Inside the robot's column, a circuit board needs an upright carrier near the front. We build one a year.

Heights are from the column's floor, widths from the midline between its two walls. The walls' inner faces are 46 mm either side of the midline; the left wall is 5 mm thick, the right 3 mm. Both have notches, open to the front, at heights 34 to 52, 98 to 128 and 133 to 144 mm. The notches end 4.2 mm behind the inner face of the column's front skin, which goes on last and closes those of the right wall; it ends beside the left wall, whose notches stay open.

The board stands behind the carrier on four 10 mm pillars tapped M3, 38 mm either side of the midline at heights 34 and 98 mm. It weighs little, but cables are plugged onto it by hand from behind, so the carrier must not give way forward. Nothing may touch the skin.

Only 4.2 mm lies between the notches' ends and the skin, so the carrier is a flat plate, 4 mm thick. I laser-cut it from ABS, which stands the push of a plug better than brittle sheet would.

The body is 92 mm wide, filling the space between the walls, and 120 mm high, from 28 to 148 mm above the floor. Three tabs a side enter the notches, 5 mm long on the left and 3 mm on the right, so they end flush with each wall's outside. The plate slides in from the front with the board already on it, and is glued to both walls against the push of the plugs. Glued on the left alone, its right side could swing forward: only two strips of 12 x 4 mm, above and below the window, would carry it, and even with the board's help 10 N at the right-hand screws would bend them by over 1 mm, while the skin is 0.2 mm away.

Screw heads cannot stand proud with the skin so close. The four M3 holes are therefore countersunk from the front. The middle is open, 60 x 96 mm, which leaves at least 8 mm between the window and each screw's axis.

CAD program (CadQuery, mm):

```python
"""Rib, seen from the front: X runs right from a line 1.5 mm to the right of the midline, Y up from the column's floor, Z forward from the plate's back."""

import cadquery as cq

PLATE = 3  # acrylic and ABS sheet
M3_CLEAR = 3.4
SINK = {3: 6.72, 4: 8.96}  # heads of ISO 10642
DECK_Z = 140
DECK_T = 4
DECK_UNDER = DECK_Z - DECK_T
BOARD_EDGE = 4
RING_STEP = 1
SPACER_T = 6
DISC_Z = DECK_UNDER - RING_STEP + SPACER_T
CARRIER_Z, CARRIER_T = DISC_Z + PLATE, 4
BED_Z = CARRIER_Z + CARRIER_T  # the column's floor
COL_HALF = 47.5
COL_WALL = 5
COL_MID = -PLATE / 2
RIB_T, RIB_ZS, RIB_TABS = 4, (176, 296), [(182, 200), (246, 276), (281, 292)]
CONTROL_BOARD = (84, 72)
CONTROL_BOARD_Z = 214
WALL_W = COL_HALF + COL_WALL


def rect(x0, x1, y0, y1):
    return cq.Workplane("XY", origin=(x0, y0, 0)).box(x1 - x0, y1 - y0, RIB_T, centered=False)


rib = rect(-COL_HALF, COL_HALF - PLATE, RIB_ZS[0] - BED_Z, RIB_ZS[1] - BED_Z)
for z0, z1 in RIB_TABS:
    rib = rib.union(rect(-WALL_W, COL_HALF, z0 - BED_Z, z1 - BED_Z))

window = rect(COL_MID - 30, COL_MID + 30, RIB_ZS[0] + 12 - BED_Z, RIB_ZS[1] - 12 - BED_Z)
rib = rib.cut(window.edges("|Z").fillet(8))

rib = (
    rib.faces(">Z")
    .workplane(origin=(COL_MID, CONTROL_BOARD_Z - BED_Z, RIB_T))
    .rarray(CONTROL_BOARD[0] - 2 * BOARD_EDGE, CONTROL_BOARD[1] - 2 * BOARD_EDGE, 2, 2)
    .cskHole(M3_CLEAR, SINK[3], 90)
)

result = rib
```
